To keep a gripper's two jaws symmetrical, a rocking lever turns 35° on a fixed 3.18 mm hardened pin. It lies in a round pocket of 7.4 mm radius; from the pocket's floor there are 4.8 mm up to the jaws' backs. Two 2.5 mm needle rollers, 4.5 mm long, stand in the lever 5 mm either side of the pin and carry flat links, which occupy the height from 3.15 to 4.67 mm above the floor. The links' edges pass no closer than 2.36 mm to the pin's axis. Each link pulls or pushes with up to 86 N, and both may act in the same direction. Play at the centre pin counts directly as centring error at the jaws, so it should stay near 0.01 mm. The lever runs greased, and 2,000 are made a year.

What matters is three accurate holes in a hard-wearing part. Prehardened wear steel of 450 HB is milled and then reamed in one set-up, so no heat treatment moves the holes afterwards. It is blackened.

The arms are 3.0 mm thick and lie under the links. Their round ends have a 2.2 mm radius and reach 7.2 mm from the pin, 0.2 mm inside the pocket.

When both links push the same way, their force acts about 3.9 mm above the floor, higher than the arms. A hub therefore rises 1.5 mm between the links and makes the bearing 4.5 mm long, so the force falls within it and can't rock the lever. The hub's radius of 2.25 mm clears the links by 0.1 mm.

The centre hole is 0.01 mm over its pin. The roller holes are 0.02 mm under theirs for a press fit, with lead-ins on the side where the rollers enter.

The model, in CadQuery:

```python
"""Equalizer. z = 0 lies on the pocket's floor; the pins enter from that side."""

from math import sqrt
import cadquery as cq

PRESS = -0.02
SLIP = 0.01
PIN_D = 3.18
ARM, ARM_T, ARM_WAIST_R = 5.0, 3.0, 3.4
HUB_R, HUB_H, HUB_BREAK = 2.25, 1.5, 0.1  # the hub rises between the links, so that their pull can't rock it
ARM_PIN_D = 2.5
EYE_R = 2.2
EYE_LEAD = 0.3


def tapered(big, small, apart):
    """The outline round a circle at the origin and a smaller one along +x and along -x."""
    lean = (big - small) / apart
    rise = sqrt(1 - lean * lean)
    ax, ay = big * lean, big * rise
    bx, by = apart + small * lean, small * rise
    return (
        cq.Workplane("XY")
        .moveTo(ax, ay)
        .lineTo(bx, by)
        .threePointArc((apart + small, 0), (bx, -by))
        .lineTo(ax, -ay)
        .threePointArc((0, -big), (-ax, -ay))
        .lineTo(-bx, -by)
        .threePointArc((-apart - small, 0), (-bx, by))
        .lineTo(-ax, ay)
        .threePointArc((0, big), (ax, ay))
        .close()
    )


equalizer = (
    tapered(ARM_WAIST_R, EYE_R, ARM)
    .extrude(ARM_T)
    .faces(">Z")
    .workplane(origin=(0, 0, 0))
    .circle(HUB_R)
    .extrude(HUB_H)
)
equalizer = (
    equalizer.faces(">Z")
    .workplane(origin=(0, 0, 0))
    .cskHole(PIN_D + SLIP, PIN_D + 2 * HUB_BREAK, 90)
)
equalizer = (
    equalizer.faces("<Z")
    .workplane(origin=(0, 0, 0))
    .cskHole(PIN_D + SLIP, PIN_D + 2 * EYE_LEAD, 90)
)
equalizer = (
    equalizer.faces("<Z")
    .workplane(origin=(0, 0, 0))
    .pushPoints([(i * ARM, 0) for i in (-1, 1)])
    .cskHole(ARM_PIN_D + PRESS, ARM_PIN_D + 2 * EYE_LEAD, 90)
)

result = equalizer
```
